- Outer ring of a drone motor's rotor. It holds the magnets and closes their magnetic circuit.
- Fourteen arc magnets are bonded inside: 29.96 mm outside diameter, 0.8 mm thick, 0.2 g each, from 7 to 14 mm above the arm.
- A light-alloy cap closes the top, with a 29.96 mm spigot and a shoulder at 15.2 mm.
- Under the ring, fittings stand up to 4 mm above the arm.
- Runs at up to 22,200 rpm, outdoors. Every gram counts.
- Needed: 4,000 a year.

The ring has to conduct flux first and hold together second, so it is mild steel, turned from tube and painted against rust. The bore and the top face are masked: a usual coat of 0.02 mm or more would fill the gap for the glue, and the bond would hold only as well as the paint. Once the magnets are in, a thin varnish covers the steel left bare between and below them.

The 30 mm bore leaves 0.02 mm a side for glue on both cap and magnets. The wall is 1.2 mm. I estimate 1.5 T in it, below saturation for this steel, still to be tested. A thicker wall would only add mass at the rim.

The ring runs from 6.4 to 15.2, so it overhangs the magnets by 0.6 mm below and 1.2 mm above. The upper overhang reaches the cap's shoulder, and both give the flux more steel.

Speed is no problem. At 36 m/s the steel's own hoop stress is 7,850 x 36² = 10 MPa, and the magnets add about a third. Small chamfers at the bore's top and the outside bottom edge ease assembly and handling.

CAD program (CadQuery, mm):

```python
"""Flux ring."""

import cadquery as cq

BELL_D, RING_Z, RING_TOP = 32.4, 6.4, 15.2
RING_WALL = 1.2  # carries the magnets' flux at 1.5 T
RING_ID = BELL_D - 2 * RING_WALL


# half section (radius, height), revolved about z
ring = (
    cq.Workplane("XZ")
    .polyline([
        (RING_ID / 2, RING_Z),
        (BELL_D / 2 - 0.3, RING_Z),
        (BELL_D / 2, RING_Z + 0.3),
        (BELL_D / 2, RING_TOP),
        (RING_ID / 2 + 0.2, RING_TOP),
        (RING_ID / 2, RING_TOP - 0.2),
    ])
    .close()
    .revolve(360, (0, 0, 0), (0, 1, 0))
)

result = ring
```
